- One of a pair of equal spur gears that carry a robot's last wrist motion from one shaft to a parallel one, 102 mm away, at 1:1.
- Datum: the shaft's outer end, with depths counted inward.
- Shaft: 17 mm, sliding fit, with a 5 × 5 × 16 key. The circlip groove starts 3 mm deep and runs outward. The bearing's inner ring lies 22 mm deep.
- Housing: a round pocket for each gear, 109 mm across and 11 mm deep, with a cover just above the shaft's end.
- Load: 17 N m, reversing, up to 2,970 rpm, in grease.
- After years in service a fitter must get it off from the open side, with no room to reach behind it.
- 6,000 a year, two for each robot.

Equal gears 102 mm apart have 51 teeth at module 2. The tip circle is 106 mm, which leaves 1.5 mm all round in the pocket. The tooth force is 17 / 0.051 = 330 N. With 10 mm of face that is about 40 MPa in the tooth root, so the gear can be as thin as the pocket wants. It is 16MnCr5, hobbed, case-hardened and ground on the flanks.

A 30 mm hub goes on inward to 22 mm and rests on the bearing's inner ring. The outer face has a sink, 30 mm across and 3 mm deep. The circlip lies in it, below the cover, with room round it for pliers.

For removal there are two M6 threads right through the web on a 64 mm circle. A puller screws into them and pushes on the shaft's end, so the bearings see no force and nothing has to grip behind the teeth.

The part in CadQuery (millimetres):

```python
"""Cross gear."""

import math
import cadquery as cq


def polar(r, angle):
    return r * math.cos(math.radians(angle)), r * math.sin(math.radians(angle))


SMALL_KEY = (5, 5, 16, 3)
KEY_PLAY = 0.3
BACKLASH = 0.04  # as a part of the module; the flanks are ground after hardening

# slides on over its key, and a circlip keeps it
MODULE, TEETH, WIDTH, BORE = 2, 51, 10, 17
HUB_D, LENGTH = 30, 22
SINK_D, SINK_DEPTH = 30, 3
EDGE = 0.5
PULLER_CIRCLE, PULLER_D = 64, 6


def flank(module, teeth, count=3):
    """Radius and half the tooth's angle, from the root to the tip of a 20 degree involute."""
    pitch = module * teeth / 2
    base, root, tip = pitch * math.cos(math.radians(20)), pitch - 1.25 * module, pitch + module
    involute = lambda r: math.tan(math.acos(base / r)) - math.acos(base / r)
    half = (math.pi - BACKLASH) * module / 4 / pitch + involute(pitch)
    radii = [root + (tip - root) * (k / (count - 1)) ** 1.4 for k in range(count)]
    return [(r, math.degrees(half - involute(r))) for r in radii]


def tooth_gaps(module, teeth, width):
    """What is cut from the blank to leave the teeth, with a tooth on +x."""
    (root, root_a), (middle, middle_a), (tip, tip_a) = flank(module, teeth)
    step = 360 / teeth
    gaps = cq.Workplane("XY").circle(module * (teeth + 4) / 2).moveTo(*polar(root, -root_a))
    for k in range(teeth):
        at = k * step
        gaps = (
            gaps.threePointArc(polar(middle, at - middle_a), polar(tip, at - tip_a))
            .lineTo(*polar(tip, at + tip_a))
            .threePointArc(polar(middle, at + middle_a), polar(root, at + root_a))
        )
        if k < teeth - 1:
            gaps = gaps.lineTo(*polar(root, at + step - root_a))
    return gaps.close().extrude(width)


def keyway_reach(bore):
    _, height, _, depth = SMALL_KEY
    return bore / 2 + height - depth + KEY_PLAY


# The turned blank, with a chamfer on each square outer corner
tip_r, hub_r, bore_r, sink_r = MODULE * (TEETH + 2) / 2, HUB_D / 2, BORE / 2, SINK_D / 2
blank = (
    cq.Workplane("XZ")
    .polyline([
        (tip_r - EDGE, 0), (tip_r, EDGE),
        (tip_r, WIDTH - EDGE), (tip_r - EDGE, WIDTH),
        (hub_r, WIDTH),
        (hub_r, LENGTH - EDGE), (hub_r - EDGE, LENGTH),
        (bore_r + EDGE, LENGTH), (bore_r, LENGTH - EDGE),
        (bore_r, SINK_DEPTH + EDGE), (bore_r + EDGE, SINK_DEPTH),
        (sink_r, SINK_DEPTH),
        (sink_r, EDGE), (sink_r + EDGE, 0),
    ])
    .close()
    .revolve(360, (0, 0, 0), (0, 1, 0))
)

# A keyway on +x
keyway = cq.Workplane("XY").box(keyway_reach(BORE), SMALL_KEY[0], LENGTH, centered=(False, True, False))

# Puller holes
puller_holes = (
    cq.Workplane("XY")
    .pushPoints([(0, PULLER_CIRCLE / 2), (0, -PULLER_CIRCLE / 2)])
    .circle(PULLER_D / 2)
    .extrude(LENGTH)
)

result = blank.cut(tooth_gaps(MODULE, TEETH, WIDTH)).cut(keyway).cut(puller_holes)
```
